- Turns a 12 mm shaft that tips a tray through 70 degrees.
- Seen from the front, datum on the shaft's axis, x right, z up, tray down; tilting turns it anticlockwise.
- Shaft: key 4 x 4 x 10 mm, on the left (180 degrees).
- Coupler: runs behind the lever on an 8 mm shoulder screw with an M6 thread, 36 mm from the axis at −97 degrees.
- Home sensor: 8 mm, inductive, 1.2 mm behind the lever's rear face, centred at (−5.5, 22). It must see metal with the tray down and lose it soon after.
- Rubber buffer: top at (−28, −12). The lever must meet it at 72 degrees.
- Jam: 29 N m on the key, up to 1,110 N on the pin.
- 3,000 a year.

This is a flat shape with a keyed hub, so it is laser-cut from plate; the bore is then reamed and broached and the threads are tapped.

The key decides the thickness. In a jam it pushes with 29,000 / 6.75 = 4,300 N on a flank 1.5 mm high. Over 10 mm of S355 that is about 290 MPa, below the 355 at which it yields.

The hub is 26 mm across, and a tapered limb runs to an eye of 9 mm radius round the pin's M6 thread.

A second limb, at 120 degrees, does two jobs. Its edge lies just past the sensor's middle with the tray down and uncovers it after about 5 degrees. Its rounded end, 6 mm in radius and 28.6 mm out, comes down on the buffer at 72 degrees. An M4 screw through the hub bears on the key and stops rattle.

CAD program (FreeCAD, mm):

```python
"""Lever. Its tail flags the home sensor, and meets the buffer past full tilt.

Drawn flat: y here is the brief's z, and z runs along the shaft from the rear face toward the front.
"""

import math
import FreeCAD as App
import Part
from FreeCAD import Vector

LEAD = 0.5
BEARING_BORE = 12
KEY = 4
KEY_TOP = 7.8
HUB_R, EYE_R, KEY_ANGLE, LINK_T = 13, 9, 180, 10
LEVER, LEVER_ANGLE, TAIL, TAIL_ANGLE, TAIL_R = 36, -97, 28.6, 120, 6
PIN_THREAD = 6


def polar(r, angle, about=Vector(0, 0, 0)):
    return about + Vector(r * math.cos(math.radians(angle)), r * math.sin(math.radians(angle)), 0)


def keyed_bore(d, key, top, t):
    """A bore through plate of thickness t, with its DIN 6885 keyway and the M4 hole of a set screw on the key."""
    bore = Part.makeCylinder(d / 2, t)
    lead = Part.makeCone(d / 2, d / 2 + LEAD, LEAD, Vector(0, 0, t - LEAD))
    keyway = Part.makeBox(top, key, t, Vector(0, -key / 2, 0))
    screw = Part.makeCylinder(2, HUB_R + 2, Vector(0, 0, t / 2), Vector(1, 0, 0))
    for tool in (keyway, screw):
        tool.rotate(Vector(0, 0, 0), Vector(0, 0, 1), KEY_ANGLE)
    return bore.fuse(lead).fuse(keyway).fuse(screw).removeSplitter()


def lever_outline():
    """A hub with a tapered limb to the eye and another to the tail."""
    eye, tail = polar(LEVER, LEVER_ANGLE), polar(TAIL, TAIL_ANGLE)
    eye_lean = math.degrees(math.acos((HUB_R - EYE_R) / LEVER))
    tail_lean = math.degrees(math.acos((HUB_R - TAIL_R) / TAIL))
    eye_start, eye_end = LEVER_ANGLE - eye_lean, LEVER_ANGLE + eye_lean
    tail_start, tail_end = TAIL_ANGLE - tail_lean, TAIL_ANGLE + tail_lean

    # On the key's side the limbs' flanks cross just outside the hub
    half = (tail_end - (eye_start + 360)) / 2
    corner = polar(HUB_R / math.cos(math.radians(half)), tail_end - half)

    hub_a, hub_b = polar(HUB_R, eye_end), polar(HUB_R, tail_start)
    tail_a, tail_b = polar(TAIL_R, tail_start, tail), polar(TAIL_R, tail_end, tail)
    eye_a, eye_b = polar(EYE_R, eye_start, eye), polar(EYE_R, eye_end, eye)
    edges = [
        Part.Arc(hub_a, polar(HUB_R, (eye_end + tail_start) / 2), hub_b),
        Part.LineSegment(hub_b, tail_a),
        Part.Arc(tail_a, polar(TAIL_R, TAIL_ANGLE, tail), tail_b),
        Part.LineSegment(tail_b, corner),
        Part.LineSegment(corner, eye_a),
        Part.Arc(eye_a, polar(EYE_R, LEVER_ANGLE, eye), eye_b),
        Part.LineSegment(eye_b, hub_a),
    ]
    return Part.Face(Part.Wire([e.toShape() for e in edges]))


lever = lever_outline().extrude(Vector(0, 0, LINK_T))
lever = lever.cut(keyed_bore(BEARING_BORE, KEY, KEY_TOP, LINK_T))
lever = lever.cut(Part.makeCylinder(PIN_THREAD / 2, LINK_T + 2, polar(LEVER, LEVER_ANGLE) - Vector(0, 0, 1)))

result = lever.removeSplitter()
Part.show(result)
```
